- The inner face of a delivery van's left cargo wall. It is bonded to a 23 mm foam core with a metal skin beyond.
- Measured from the front axle and the road, the wall runs from 130 to 3,090 mm back and from 540 to 1,913 mm up.
- Front wheel arch: radius 330 mm about the front axle, 280 mm up.
- The rear tyre, 560 mm across, stands 2,400 mm back. At full bump its top reaches 628 mm and its side passes 4.5 mm beyond this face. A 2 mm rubber strip caps the cut edge there.
- A card reader's 31 mm barrel passes through at 2,110 back, 822 up.
- Leaning cargo presses with 1.3 kPa. Crates scrape it.
- 3,000 a year.

As half of a sandwich this sheet works in pure tension or compression. Cargo pressure over the 1.36 m of height gives about 13 MPa in a 1 mm skin, far below what 5052-H32 aluminium bears. Scrapes and dents argue against going thinner.

The blank is 2,960 x 1,373 mm, so it comes in one piece from a 3,000 x 1,500 sheet, cut by laser and painted.

An arch of 330 mm radius over the rear wheel would end at 610 mm, below the tyre's top, where a little sideways give of the axle would let the tyre strike it. A second cut, of about 260 mm radius, raises the edge to 638 mm and starts from the same two points at the sill. With the rubber strip in place, 8 mm remains above the tyre's top. The ends of the cut have no such room: at sill height the tyre's outline at full bump is 408 mm long, and the strip leaves 401 mm. The tyre passes there only because its rounded shoulder lies about 13 mm inboard of this face; an axle that gave more than that sideways would rub the strip. The reader's hole is 32 mm.

The part in build123d (millimetres):

```python
"""Left lining. The inner skin beside a rear wheel."""

import math
from build123d import *

WHEELBASE = 2400
WHEEL_R = 280
HALF, BOX_FRONT, BOX_REAR, SILL_Z, ROOF_Z, ARCH_R = 658, 130, 3090, 540, 1938, 330
PANEL = 25
SKIN = 1
INNER, CEILING_Z = HALF - PANEL, ROOF_Z - PANEL
WELL_Z = 638  # behind the outer skin, core and lining are cut back for the rear tyre at full bump
WELL_R = (ARCH_R ** 2 - (SILL_Z - WHEEL_R) ** 2 + (WELL_Z - SILL_Z) ** 2) / (2 * (WELL_Z - SILL_Z))
FLOOR_T = 15
FLOOR_Z = SILL_Z + FLOOR_T
PORTAL_W = 60
SIDE_DOOR_Y = 1400
KERB_STOP_Y = 480
READER_AT = (2110, 822)
READER_HOLE = 32
STOP_AT = (INNER - PORTAL_W / 2, 850)
BAY_T = 4
RISER_H = 150
BAY_Z = FLOOR_Z + RISER_H + BAY_T
WALL_HOLES = [(150, 1660)]
GROMMET_D = 50
CAMERA_HOLE = 22.5
SUB = Mode.SUBTRACT
FLIP = Rot(180, 0, 0)
HERE = Location()
STANDING = (Align.CENTER, Align.CENTER, Align.MIN)


def tan(degrees):
    return math.tan(math.radians(degrees))


def outline(*points):
    """A polygon; a third number rounds that corner."""
    with BuildSketch() as sketch:
        Polygon(*(p[:2] for p in points), align=None)
        for radius in sorted({p[2] for p in points if len(p) == 3}):
            fillet([v for v in sketch.vertices() if any(p[2:] == (radius,) and math.dist(p[:2], (v.X, v.Y)) < 1e-4 for p in points)], radius)
    return sketch.sketch


def oblong(x0, x1, y0, y1, radius=0):
    return outline(*((x, y, radius) if radius else (x, y) for x, y in ((x0, y0), (x1, y0), (x1, y1), (x0, y1))))


def pad(sketch, start, end, plane=Plane.XY, mode=Mode.ADD):
    extrude(plane.offset(start) * sketch, end - start, dir=plane.z_dir, mode=mode)


def block(x0, x1, y0, y1, z0, z1, radius=0, mode=Mode.ADD):
    pad(oblong(x0, x1, y0, y1, radius), z0, z1, mode=mode)


def boss(diameter, start, end, spots=((0, 0),), plane=Plane.XY, mode=Mode.ADD, draft=0):
    """Cylinders along the plane's normal; with draft they narrow from start to end."""
    with Locations(*(plane.location * Pos(u, v, start) * (FLIP if end < start else HERE) for u, v in spots)):
        if draft:
            Cone(diameter / 2, diameter / 2 - abs(end - start) * tan(draft), abs(end - start), align=STANDING, mode=mode)
        else:
            Cylinder(diameter / 2, abs(end - start), align=STANDING, mode=mode)


def holes(diameter, start, end, spots=((0, 0),), plane=Plane.XY, draft=0):
    boss(diameter, start, end, spots, plane, SUB, draft)


PORTAL_Y = (SIDE_DOOR_Y - INNER, SIDE_DOOR_Y + INNER)
WALL_FACES = {  # sides in (y, z), the front in (x, z), the roof in (x, y)
    "Left": (BOX_FRONT, BOX_REAR, SILL_Z, CEILING_Z), "Right front": (BOX_FRONT, PORTAL_Y[0], SILL_Z, CEILING_Z), "Right": (PORTAL_Y[1], BOX_REAR, SILL_Z, CEILING_Z),
    "Front": (-INNER, INNER, BAY_Z, CEILING_Z), "Roof": (-HALF, HALF, BOX_FRONT, BOX_REAR)}


def wall_holes(wall):
    if wall == "Front":
        holes(GROMMET_D, 0, PANEL, WALL_HOLES)
    if wall in ("Left", "Right"):
        holes(READER_HOLE, 0, PANEL, [READER_AT])
    if wall == "Right front":
        holes(CAMERA_HOLE, 0, PANEL, [(KERB_STOP_Y, STOP_AT[1])])


def make_skin(wall):
    with BuildPart() as skin:
        block(*WALL_FACES[wall], 0, SKIN)
        wall_holes(wall)
        if wall not in ("Front", "Roof"):
            holes(2 * ARCH_R, 0, SKIN, [(0, WHEEL_R), (WHEELBASE, WHEEL_R)])
    return skin.part


wall = "Left"

with BuildPart() as lining:
    add(make_skin(wall))
    holes(2 * WELL_R, 0, SKIN, [(WHEELBASE, WELL_Z - WELL_R)])

result = lining.part
```
